An indoor robot's drive wheel needs its axle: 600 a year. It runs in a closed gear case, and the wheel overhangs outside. Positions are along the axis, outward from the case's inner face:

- ball bearing 6001 (12 x 28 x 8) from 2 to 10 mm
- gear, 12 mm bore, with a 16 mm hub face at 10 and teeth from 10.5 to 20.5 mm
- second 6001 from 27 to 35 mm
- loose spacer ring from 35 to 41 mm
- wheel, 12 mm bore, 30 mm wide, from 41 to 71 mm

Gear and wheel have keyways for 4 x 4 mm keys. The axle turns at 150 rpm and passes up to 3.8 N m. The wheel normally carries 100 N, and 304 N if half the laden robot rests on it. Fitters must be able to pull the wheel off outward while bearings and gear stay where they are.

The bores fix 12 mm, so I first check that it is enough. The wheel's middle lies 25 mm outside the outer bearing's middle: 304 N x 25 mm = 7.6 N m, which is 45 MPa in a 12 mm shaft. C45 takes that easily.

The axle is turned, its two keyways are milled, and the seats are ground, because each needs its own fit. It is 12.005 mm in the bearings and 12.01 mm in the gear, both tight. Under the wheel it is 11.98 mm, so that the wheel slides off.

A 16 mm collar from 20.5 to 27 mm separates gear and outer bearing and gives both a shoulder. The key slots are 2.5 mm deep, 8 mm long for the gear and 20 mm for the wheel. The axle ends at 70.5 mm, half a millimetre inside the wheel. A washer and an M4 screw in its end therefore clamp the wheel, not the axle.

CAD program (CadQuery, mm):

```python
"""Axle."""

import cadquery as cq

PITCH = {3: 0.5, 4: 0.7, 5: 0.8, 6: 1, 8: 1.25}
WHEEL_W = 30
FACE_W = 10
SEAT_D = 12.005
GEAR_SEAT_D = 12.01
SLIP_D = 11.98
SHAFT_D = 12
KEY = 4
KEY_DEEP = 2.5
BEARING_W = 8
CASE_FLOOR = 10
GEAR_Z = CASE_FLOOR + 0.5
OUTER_BEARING_Z, WHEEL_Z, COLLAR_D, AXLE_END, AXLE_THREAD = 27, 41, 16, 70.5, 11
KEYS = [(GEAR_Z + FACE_W / 2, 8), (WHEEL_Z + WHEEL_W / 2, 20)]  # middle and length


def turned(*outline):
    """The solid that an outline (radius, z) sweeps about z."""
    return cq.Workplane("XZ").polyline(outline).close().revolve(360, (0, 0, 0), (0, 1, 0))


def steps(*stages, edge=0.5):
    """The outer line (radius, z) through stages (diameter, from, to), with both ends chamfered."""
    line = [(d / 2, z) for d, start, end in stages for z in (start, end)]
    (r, z), (s, w) = line[0], line[-1]
    return [(r - edge, z), (r, z + edge), *line[1:-1], (s, w - edge), (s - edge, w)]


def round_piece(line):
    (_, low), (_, high) = line[0], line[-1]
    return turned(*line, (0, high), (0, low))


def blind_thread(place, d, depth):
    """A tapped hole down from place, with the room and the point that its drill leaves."""
    r, deep = (d - PITCH[d]) / 2, depth + 3 * PITCH[d]
    return turned((0, 1), (0, -deep - 0.6 * r), (r, -deep), (r, -depth), (d / 2, -depth), (d / 2, 1)).translate(place)


AXLE_STAGES = [
    (SEAT_D, CASE_FLOOR - BEARING_W, CASE_FLOOR),
    (GEAR_SEAT_D, CASE_FLOOR, GEAR_Z + FACE_W),
    (COLLAR_D, GEAR_Z + FACE_W, OUTER_BEARING_Z),
    (SEAT_D, OUTER_BEARING_Z, OUTER_BEARING_Z + BEARING_W),
    (SLIP_D, OUTER_BEARING_Z + BEARING_W, AXLE_END),
]
AXLE_LINE = steps(*AXLE_STAGES)

axle = round_piece(AXLE_LINE).cut(blind_thread((0, 0, AXLE_END), 4, AXLE_THREAD))
for middle, length in KEYS:
    keyway = (
        cq.Workplane("YZ", origin=(SHAFT_D / 2 - KEY_DEEP, 0, middle))
        .slot2D(length, KEY, 90)
        .extrude(KEY)
    )
    axle = axle.cut(keyway)

result = axle
```
